At the fixed end of each drive spring in a switch mechanism, a seat has to pass the thrust to a steel pin and rock on it by 11° each way as the crank swings. From the pin's axis: the pin is 5 mm thick and free over 18.7 mm of its length, and the case wall is 4 mm behind; the spring, 18 mm outside and 12 mm inside, ends 4 mm in front and always presses, with 221 to 509 N; inside the spring, a flat guide tongue of 6 × 2.5 mm slides toward the pin, its tip between 11.6 and 4.5 mm away, and it widens from 28 mm onward at its nearest. With two in a switch, 40,000 are needed a year, good for 10,000 operations without greasing.

The spring never stops pressing, so the seat needs no closed eye. A half-round saddle, open at the back, sits on the pin and leaves the mould without a slide.

The saddle is 18 mm long, nearly all that the pin offers. At 509 N it bears 509 / (5 × 18) = 5.7 MPa, low enough for glass-filled nylon to rock dry on steel. The material also suits the sliding tongue.

An 18 mm round flange takes the spring's end. From it a peg 11.6 mm across stands inside the spring, with 0.2 mm of room all round, and holds the coils in line. It is 18 mm long and ends 22 mm from the pin, 6 mm short of the tongue's wide part.

The slot in the peg narrows with its draft from 6.5 × 3 to 6.2 × 2.7 mm, so the tongue is guided most closely near the pin. Its floor lies 3.5 mm from the pin's axis, 1 mm beyond the tongue's nearest position.

The part in OpenSCAD (millimetres):

```openscad
// Spring seat. Rocks on the seat pin, which lies along Y

$fn = 96;

DRAFT = 0.5;
PIN_D = 5;
SEAT_FACE = 4;
SEAT_L = 18;
SEAT_W = 9.2;
SEAT_RIM = 2;
SPRING_D = 18;
SPRING_WIRE = 3;
GUIDE_T = 2.5;
GUIDE_W = 6;
GUIDE_L = 18;
eps = 0.01;

// How far a drafted wall leans over a height
function lean(height) = height * tan(DRAFT);

module seat_plate() {
    translate([0, 0, SEAT_FACE - SEAT_RIM])
        cylinder(d = SPRING_D, h = SEAT_RIM);
    translate([-SEAT_W / 2, -SEAT_L / 2, 0])
        cube([SEAT_W, SEAT_L, SEAT_FACE]);
}

module pin_groove() {
    rotate([90, 0, 0])
        cylinder(r = PIN_D / 2 + 0.05, h = SEAT_L + 2 * eps, center = true);
}

// Centres the spring, and narrows upwards
module spring_boss() {
    r = SPRING_D / 2 - SPRING_WIRE - 0.2;
    translate([0, 0, SEAT_FACE])
        cylinder(r1 = r, r2 = r - lean(GUIDE_L), h = GUIDE_L);
}

// Slot for the guide, which narrows downwards from the top of the boss
module guide_slot() {
    depth = GUIDE_L + 0.5;
    mouth = [GUIDE_W + 0.5, GUIDE_T + 0.5];
    bottom = [for (s = mouth) s - 2 * lean(depth)];
    top = [for (s = mouth) s + 2 * lean(eps)];
    translate([0, 0, SEAT_FACE - 0.5])
        linear_extrude(height = depth + eps,
                       scale = [top[0] / bottom[0], top[1] / bottom[1]])
            square(bottom, center = true);
}

difference() {
    union() {
        seat_plate();
        spring_boss();
    }
    pin_groove();
    guide_slot();
}
```
